This part is the deck of a fixed 19-inch rack shelf, on which loose equipment stands. Four angle rails, one at each corner, carry it and slide lengthwise to suit the cabinet. Heights are from the top of the rails' ledges.

- Rails: webs' inner faces 426 mm apart; ledges reach 12 mm inward under the deck; inside bend radius 2.5 mm. Pushed home, their ears' faces are 750 mm apart, level with the deck's ends. Each slides out up to 102 mm.
- Rail slots: 7 mm wide, 14.5 mm up, 16 to 101 and 110 to 195 mm from the ear's face. Two M6 screws clamp each rail at every setting, with 15 mm washers inside.
- Height available: 17 mm below to 27.4 mm above.
- Load: 20 kg, spread, with supports up to 950 mm apart.
- Mass: 3.8 kg at most.
- At least 80 cm² open to air; points for 4 mm cable ties every 100 mm or less.
- An M4 earth lug at the rear.
- Dry rooms, light grey, 5,000 a year.

The load makes this the middle of a beam 950 mm long, so the sides fold up into 27 mm walls. At 14,100 N mm a side, a wall of 1.2 mm sheet sees 97 MPa on its own, and DC01 steel takes 140. Sheet of 1.5 mm would weigh 4.2 kg, which is too much.

The ends fold down 15 mm and return 8 mm, to stiffen the free edges. These lips are 396 mm long and so clear the sliding ledges by 3 mm. The outside bend radius of 2.7 mm nests in the rails' 2.5 mm.

Three 40 x 7 mm slots near each end of a wall let the screws shift past the bridge between the rail's slots. Fifty diagonal vents of 40 x 5 mm, 70 mm apart, give 97 cm² and take the ties. The rear lip has a 4.5 mm hole for the earth lug.

Turret punching and a press brake suit 5,000 a year without a large press tool. Powder gives the colour, but it would insulate the earth lug. A 9 mm ring round the earth hole, on the lip's outer face, is therefore masked before coating, and the lug is clamped to bare steel. The ring fits the 9.6 mm flat between the lip's bends, and in dry rooms it needs no other coat.

CAD program (FreeCAD, mm):

```python
"""Tray. z = 0 is the lower edge of the rails' ears, 16.65 mm below the top of their ledges; the front is at +x."""

import FreeCAD as App
import Part
from FreeCAD import Vector

EAR_H = 43.65
DEPTH, WALL_H, TRAY_CORNER = 750, 27, 1.5
WIDTH = 426  # 445.2 over the screws' tips, which pass between IEC 60297 posts 450 apart
TRAY_T, TRAY_R = 1.2, 1.5  # sheet and inside radius
DECK_Z = EAR_H - WALL_H  # the deck's underside
LIP_L, LIP_H = 396, 15  # short of the walls, to let the rails' ledges pass
RETURN_W = 8  # how far a lip turns in under the deck
LIP_RELIEF_W = 4  # bend relief at each end of a lip, wide as the lip's load passes its root
LIP_RELIEF = TRAY_R + TRAY_T + LIP_RELIEF_W / 2
EARTH_D = 4.5  # for an M4 lug; a 9 mm ring round it, on the lip's outer face, is masked from the powder
EARTH_Y, EARTH_Z = 170, DECK_Z + TRAY_T - LIP_H / 2
VENT_L, VENT_W, VENT_ANGLE = 40, 5, 45
VENT_PITCH, VENT_COUNT = 70, (10, 5)
SLOT_W, SLOT_Z = 7, EAR_H - 12.5  # in walls and rails: room for M6, the powder and the scatter of two bends
WALL_SLOT_L, WALL_SLOTS = 40, (30, 95, 160)  # middles, from the tray's end

end, side, top = DEPTH / 2, WIDTH / 2, DECK_Z + TRAY_T
X, Y, Z = Vector(1, 0, 0), Vector(0, 1, 0), Vector(0, 0, 1)


def rounded(shape, radius, along, where):
    """Fillet the edges that run along a direction and whose middles pass the test."""
    edges = [
        e
        for e in shape.Edges
        if abs(e.tangentAt(e.FirstParameter).dot(along)) > 0.999 and where(e.CenterOfMass)
    ]
    return shape.makeFillet(radius, edges)


def slot(length, width, height):
    """Slot along x, centred on the origin and rising from z = 0; its length is over the round ends."""
    x, r = (length - width) / 2, width / 2
    outline = Part.Wire([
        Part.LineSegment(Vector(-x, -r, 0), Vector(x, -r, 0)).toShape(),
        Part.Arc(Vector(x, -r, 0), Vector(x + r, 0, 0), Vector(x, r, 0)).toShape(),
        Part.LineSegment(Vector(x, r, 0), Vector(-x, r, 0)).toShape(),
        Part.Arc(Vector(-x, r, 0), Vector(-x - r, 0, 0), Vector(-x, -r, 0)).toShape(),
    ])
    return Part.Face(outline).extrude(Vector(0, 0, height))


# deck and walls
inside = Part.makeBox(DEPTH, WIDTH - 2 * TRAY_T, WALL_H, Vector(-end, TRAY_T - side, top))
inside = rounded(inside, TRAY_R, X, lambda m: m.z < top + 1)
tray = Part.makeBox(DEPTH, WIDTH, WALL_H, Vector(-end, -side, DECK_Z))
tray = rounded(tray, TRAY_R + TRAY_T, X, lambda m: m.z < DECK_Z + 1)
tray = tray.cut(inside)
# rounded corners of walls
tray = rounded(tray, TRAY_CORNER, Y, lambda m: m.z > EAR_H - 1)

# room for the lips, and their reliefs
bend = TRAY_R + TRAY_T
room = [
    Part.makeBox(2 * bend, LIP_L, TRAY_T, Vector(x - bend, -LIP_L / 2, DECK_Z))
    for x in (-end, end)
]
relief = slot(2 * LIP_RELIEF, LIP_RELIEF_W, TRAY_T)
relief_y = (LIP_L + LIP_RELIEF_W) / 2
reliefs = [
    relief.translated(Vector(x, y, DECK_Z))
    for x in (-end, end)
    for y in (-relief_y, relief_y)
]
tray = tray.cut(room).cut(reliefs)

# lips with their returns
lip_x, lip_z = end - RETURN_W, top - LIP_H
lip_inside = Part.makeBox(
    RETURN_W, LIP_L, LIP_H - 2 * TRAY_T, Vector(lip_x - TRAY_T, -LIP_L / 2, lip_z + TRAY_T)
)
lip_inside = rounded(lip_inside, TRAY_R, Y, lambda m: m.x > lip_x + 1)
lip = Part.makeBox(RETURN_W, LIP_L, LIP_H, Vector(lip_x, -LIP_L / 2, lip_z))
lip = rounded(lip, TRAY_R + TRAY_T, Y, lambda m: m.x > lip_x + 1)
lip = lip.cut(lip_inside)
# rounded corners of returns
lip = rounded(lip, TRAY_CORNER, Z, lambda m: m.x < lip_x + 1 and m.z < lip_z + TRAY_T)
tray = tray.fuse([lip, lip.mirror(Vector(0, 0, 0), X)]).removeSplitter()

# earth hole in the rear lip
earth = Part.makeCylinder(EARTH_D / 2, TRAY_T, Vector(-end, EARTH_Y, EARTH_Z), X)
tray = tray.cut(earth)

# vents
vent = slot(VENT_L, VENT_W, TRAY_T).rotated(Vector(0, 0, 0), Z, VENT_ANGLE)
columns, rows = VENT_COUNT
vents = [
    vent.translated(
        Vector((i - (columns - 1) / 2) * VENT_PITCH, (j - (rows - 1) / 2) * VENT_PITCH, DECK_Z)
    )
    for i in range(columns)
    for j in range(rows)
]
tray = tray.cut(vents)

# slots in both walls
wall_slot = slot(WALL_SLOT_L, SLOT_W, WIDTH).rotated(Vector(0, 0, 0), X, 90)
wall_slots = [
    wall_slot.translated(Vector(way * (end - s), side, SLOT_Z))
    for way in (1, -1)
    for s in WALL_SLOTS
]
tray = tray.cut(wall_slots)

result = tray.removeSplitter()
Part.show(result)
```
